- Houses a fused switch under an indoor bus duct. Shut and hung, it admits no 12 mm finger. 2,000 a year.
- Datum: back's outer face, middle of the load end; x across, y along, z inward.
- Cover: 248 x 409 mm inside, its flat at z 110.5.
- Back (x/y): M5 standoffs ±38/147, ±38/283; 3 mm hook rivets ±82/211, ±82/225; M3 screws ±88/358; welded hangers at y 90 and 290, with 3 mm jig holes at x ±60. Live stabs passing x 0 and ±44.5, y 354 to 370 need 12.7 mm of air.
- Left wall (y/z): 14 mm bush, 215/64.
- Right wall: 24 mm trunnion flange, 215/64; 10 mm drive pin, swinging 90° about it from 220.7/42.8 towards the load end; M5 screws 144/76, 163/76; M5 press-in stud 233/51.4; M6 221.4/90.2; 4 mm pivots 305/90, 305/72, 261/36, 261/88, 196/12; welded stop with 3 mm jig holes 172/28, 186/28; 3/4 conduit, 30/38.
- On the pivot at 196/12, a 12 mm wide lever swings 17° through the back.
- Far end: M6 earth stud, x −110, z 43.

The box has to carry many parts at fixed places, at 2,000 a year. I cut it by laser from 1.5 mm DC01 and fold up all four walls, so it needs no die of its own.

It measures 245 x 404 mm outside and 110 mm deep. That leaves the cover 1.5 mm at each side and 2.5 mm at each end. The bends have a 1.5 mm inside radius and stop 4 mm short of the corners, so they don't run into each other. Above that the walls meet edge to edge and are welded, then the box is painted. Paint under the earth stud's joint could leave the box unearthed, so both faces of the far wall are masked round the stud's hole before painting, 16 mm across. An M6 nut measures 11.5 mm over its corners, so it sits wholly on bare steel. That takes two masking discs a box, 4,000 a year, and a smear of contact grease at assembly to keep rust off the bare steel.

The stab window is 156 x 64 mm. Its nearest edge is 354 − 331 = 23 mm from live metal, well over the 12.7 asked.

In the right wall a curved slot, 10.8 mm wide, lets the 10 mm drive pin through. One opening runs through the bend: 16 mm long, for the 12 mm lever, whose swing its ends stop. The conduit hole is 28.2 mm.

The model, in CadQuery:

```python
"""Box."""

from math import asin, atan2, cos, degrees, hypot, radians, sin
import cadquery as cq

WIDTH, LENGTH, DEPTH, SHEET = 245, 404, 110, 1.5
WALL_OUT, WALL_IN = WIDTH / 2, WIDTH / 2 - SHEET
PLATE = 3  # steel of the mechanism
RIVET3_HOLE = 3.2
STANDOFF_D = 7.1
WINDOW, WINDOW_Y = (156, 64), 363
CONDUIT_D, CONDUIT_AT = 28.2, (30, 38)  # conduit of trade size 3/4
EARTH_X, EARTH_Z = -110, 43
JIG_D = 3  # pins through these holes place what is spot welded
HANGER_YS = (90, 290)
HANGER_JIG_XS = (-60, 60)
HOOK_Y = 218
HOOK_RIVETS = [(82, -7), (82, 7)]
COMB_SCREWS = [(-88, 358), (88, 358)]
WALL_WASHER = 3
LATCH_X = WALL_IN - WALL_WASHER - PLATE
LATCH_Y = 305
LATCH_Z = 90
LATCH_PIN = 18
SLIDE_Y = 261
SLIDE_PIN_ZS = (36, 88)
SLIDE_STOP_JIG = [(172, 28), (186, 28)]
DUCT_LOCK_AT = (196, 12)
TAIL = 12
WALL_PINS = [(LATCH_Y, LATCH_Z), (LATCH_Y, LATCH_Z - LATCH_PIN), *[(SLIDE_Y, z) for z in SLIDE_PIN_ZS], DUCT_LOCK_AT]
RIVET_TAIL = 4
POLE = 76
FIXINGS = [(x, y) for y in (147, 283) for x in (-POLE / 2, POLE / 2)]
PIVOT_Y = 234
PIVOT_Z = 54
BLADE_OPEN = 45
FORK_ANGLE = 69
AXIS_Y, AXIS_Z = 215, 64
ROD = 8
THROW = 33
BUSH_D = 14
EAR_R = 16
EAR = 14
EAR_RELIEF = 3
CAM_TRAVEL = 110
CAM_LEAD = 40
STUD_D = 10
STUD_R = 22
STUD_ANGLE = 285
STOP_R = 27
STOP_HEAD = 10
PLATE_SCREWS = [(-71, 12), (-52, 12)]
HANDLE_TRAVEL = 90
TRUNNION_FLANGE = 24


def polar(r, angle):
    return r * cos(radians(angle)), r * sin(radians(angle))


def crank_angle(blade_angle):
    """Where the crank stands when it lies in the forks' slots."""
    slot = radians(FORK_ANGLE + blade_angle)
    return degrees(slot + asin(((AXIS_Y - PIVOT_Y) * sin(slot) - (AXIS_Z - PIVOT_Z) * cos(slot)) / THROW))


CRANK_OFF = crank_angle(BLADE_OPEN)
CRANK_TRAVEL = CRANK_OFF - crank_angle(0)
EAR_ASIDE = degrees(atan2(EAR / 2, EAR_R) + asin(ROD / 2 / hypot(EAR_R, EAR / 2)))
CLOSING_EAR = CRANK_OFF + EAR_ASIDE + CAM_TRAVEL - CRANK_TRAVEL
STOP_AT = polar(STOP_R, CLOSING_EAR - CAM_TRAVEL + degrees(asin((EAR / 2 + EAR_RELIEF - STOP_HEAD / 2) / STOP_R)))
PLATE_STUD = polar(STUD_R, STUD_ANGLE + CAM_LEAD)
HOOK_HOLES = [(side * x, HOOK_Y + y) for side in (-1, 1) for x, y in HOOK_RIVETS]

corner, gap = 2 * SHEET + 1, 0.2


def channel(across, along):
    """A floor with two walls bent up from it, centred on the origin."""
    upright = (True, True, False)
    width = along - 2 * corner
    outside = cq.Workplane().box(across, width, DEPTH, centered=upright).edges("|Y and <Z").fillet(2 * SHEET)
    inside = (
        cq.Workplane(origin=(0, 0, SHEET))
        .box(across - 2 * SHEET, width, DEPTH, centered=upright)
        .edges("|Y and <Z")
        .fillet(SHEET)
    )
    # the walls meet corner to corner and are welded
    wall = cq.Workplane(origin=(0, 0, corner)).pushPoints([(side * (across - SHEET) / 2, 0) for side in (-1, 1)])
    walls = wall.rect(SHEET, along - 2 * (SHEET + gap)).extrude(DEPTH - corner)
    return outside.cut(inside).union(walls)


def stud_slot(plane, start, travel, play):
    """Clear of the drive pin at its sides; its ends stop the pin after this travel."""
    short = degrees((play / 2 - 0.03) / STUD_R)
    first, last = start + short, start + travel - short
    middle = (first + last) / 2
    half = (STUD_D + play) / 2
    (x0, y0), (x1, y1) = polar(STUD_R, first), polar(STUD_R, last)
    dx0, dy0 = polar(half, first - 90)
    dx1, dy1 = polar(half, last + 90)
    return (
        plane.moveTo(*polar(STUD_R + half, first))
        .threePointArc(polar(STUD_R + half, middle), polar(STUD_R + half, last))
        .threePointArc((x1 + dx1, y1 + dy1), polar(STUD_R - half, last))
        .threePointArc(polar(STUD_R - half, middle), polar(STUD_R - half, first))
        .threePointArc((x0 + dx0, y0 + dy0), polar(STUD_R + half, first))
        .close()
    )


box = (
    channel(WIDTH, LENGTH)
    .union(channel(LENGTH, WIDTH).rotate((0, 0, 0), (0, 0, 1), 90))
    .translate((0, LENGTH / 2, 0))
)

# floor
window = cq.Workplane(origin=(0, WINDOW_Y, 0)).rect(*WINDOW).extrude(SHEET).edges("|Z").fillet(3)
box = box.cut(window)
for d, places in (
    (STANDOFF_D, FIXINGS),
    (3.4, COMB_SCREWS),
    (RIVET3_HOLE, HOOK_HOLES),
    (JIG_D, [(x, y) for x in HANGER_JIG_XS for y in HANGER_YS]),
):
    box = box.cut(cq.Workplane().pushPoints(places).circle(d / 2).extrude(SHEET))

# both side walls
bush_holes = cq.Workplane("YZ", origin=(0, AXIS_Y, AXIS_Z)).circle((BUSH_D + 0.2) / 2).extrude(WIDTH, both=True)
box = box.cut(bush_holes)

# wall of the mechanism
wall_holes = (
    cq.Workplane("YZ", origin=(LATCH_X - 1, 0, 0))
    .pushPoints([CONDUIT_AT])
    .circle(CONDUIT_D / 2)
    .pushPoints(WALL_PINS)
    .circle(RIVET_TAIL / 2 + 0.05)
    .pushPoints(SLIDE_STOP_JIG)
    .circle(JIG_D / 2)
    .extrude(WALL_OUT)
)
drive = cq.Workplane("YZ", origin=(LATCH_X - 1, AXIS_Y, AXIS_Z))
drive_openings = (
    stud_slot(drive, STUD_ANGLE - HANDLE_TRAVEL, HANDLE_TRAVEL, 0.8)  # the slot's ends stop the handle
    .pushPoints([(0, 0)])
    .circle((TRUNNION_FLANGE + 0.2) / 2)
    .pushPoints(PLATE_SCREWS)
    .circle(5.3 / 2)
    .pushPoints([PLATE_STUD])
    .circle(5 / 2)
    .pushPoints([STOP_AT])
    .circle(6.2 / 2)
    .extrude(WALL_OUT)
)
duct_lock_slot = cq.Workplane(origin=(LATCH_X - 1, DUCT_LOCK_AT[0] - 10, -1)).box(
    WALL_OUT, 10 + TAIL / 2 + 0.05, 3 * SHEET + 1, centered=False
)  # its ends stop the duct lock
box = box.cut(wall_holes).cut(drive_openings).cut(duct_lock_slot)

# earth; both faces are masked 16 across round this hole before painting
box = box.cut(cq.Workplane("XZ", origin=(EARTH_X, LENGTH, EARTH_Z)).circle(3.3).extrude(SHEET))

result = box
```
